Turning this ring by hand focuses the lens of a light meter: it is fixed to a lens cell 39.92 mm across and travels with it 8.7 mm forward in 116°. On the lens axis, with z aft and the lens at infinity, the cell's nose runs from z = −28.5 back into a fixed sleeve, 45 mm across, whose front face at z = −20 is the infinity stop; an O-ring in the sleeve at z = −18.7 to −17.2 must stay covered at all settings, and a fixed scale, with a bore of 50.5 mm from z = −12.5 to −6, is read against the ring. It takes M40.5 x 0.5 close-up lenses in front of a retainer that is 39.6 mm across and ends at z = −32, and a rubber band 15 mm long, moulded to a 46.6 mm bore; users may apply 1 N·m at the stops, the infinity position is adjusted once at assembly, and 3,000 a year are needed.

Three fits have to share one axis here, so the ring is turned from 6061-T6 aluminium, with skirt and cell seat cut in one chucking. It is then anodised black.

A 40 mm bore slides on the cell. Three M2 set screws at 120° lock it once infinity is set, and the rubber band then hides them. The band sits in a groove 47.6 mm across, which stretches it 2% so that it grips.

Behind the seat the bore opens to 45.4 mm, 0.2 mm clear of the sleeve all round. The shoulder between them, at z = −20, meets the sleeve at infinity. The skirt runs to z = −6.5; moved 8.7 mm forward it ends at −15.2, still 2 mm past the O-ring's groove. Its outside, 49.5 mm, passes inside the scale with 0.5 mm to spare.

The mouth carries 3.6 mm of filter thread. An index line, 0.8 mm wide and 0.3 mm deep, is engraved beside the band. The set screws' grip at 1 N·m is to be tested.

CAD program (FreeCAD, mm):

```python
"""Focus ring."""

import FreeCAD as App
import Part
from FreeCAD import Vector

RING_D = 49.5
GRIP_BED = 47.6
GRIP_FROM = -31
GRIP_TO = -16
SLEEVE_FRONT = -20
FILTER_THREAD = 40.5  # M40.5 x 0.5 for close-up lenses
RING_OUT = [(43.5, -36), (44.5, -35.5), (44.5, -33.5), (48.5, -33.5), (RING_D, -33), (RING_D, GRIP_FROM), (GRIP_BED, GRIP_FROM),
            (GRIP_BED, GRIP_TO), (RING_D, GRIP_TO), (RING_D, -6.5)]
RING_IN = [(41.3, -36), (FILTER_THREAD, -35.6), (FILTER_THREAD, -32), (40, -32), (40, SLEEVE_FRONT), (45.4, SLEEVE_FRONT), (45.4, -6.5)]
RING_SCREWS, RING_SCREW_Z = (0, 120, 240), -24.5
INDEX, INDEX_W, INDEX_L, MARK_DEPTH = 67, 0.8, 4, 0.3  # INDEX is in degrees about z, from +X (up) toward +Y


def turned(outside, inside):
    """The body of revolution between two outlines."""
    points = [Vector(d / 2, 0, z) for d, z in [*outside, *inside[::-1]]]
    profile = Part.Face(Part.makePolygon([*points, points[0]]))
    return profile.revolve(Vector(0, 0, 0), Vector(0, 0, 1), 360)


ring = turned(RING_OUT, RING_IN)

screw_hole = Part.makeCylinder(2 / 2, 6, Vector(RING_D / 2, 0, RING_SCREW_Z), Vector(-1, 0, 0))
for angle in RING_SCREWS:
    ring = ring.cut(screw_hole.rotated(Vector(0, 0, 0), Vector(0, 0, 1), angle))

index_mark = Part.makeBox(
    2 * MARK_DEPTH, INDEX_W, INDEX_L + 1,
    Vector(RING_D / 2 - MARK_DEPTH, -INDEX_W / 2, GRIP_TO - 1),
).rotated(Vector(0, 0, 0), Vector(0, 0, 1), INDEX)
ring = ring.cut(index_mark)

result = ring
Part.show(result)
```
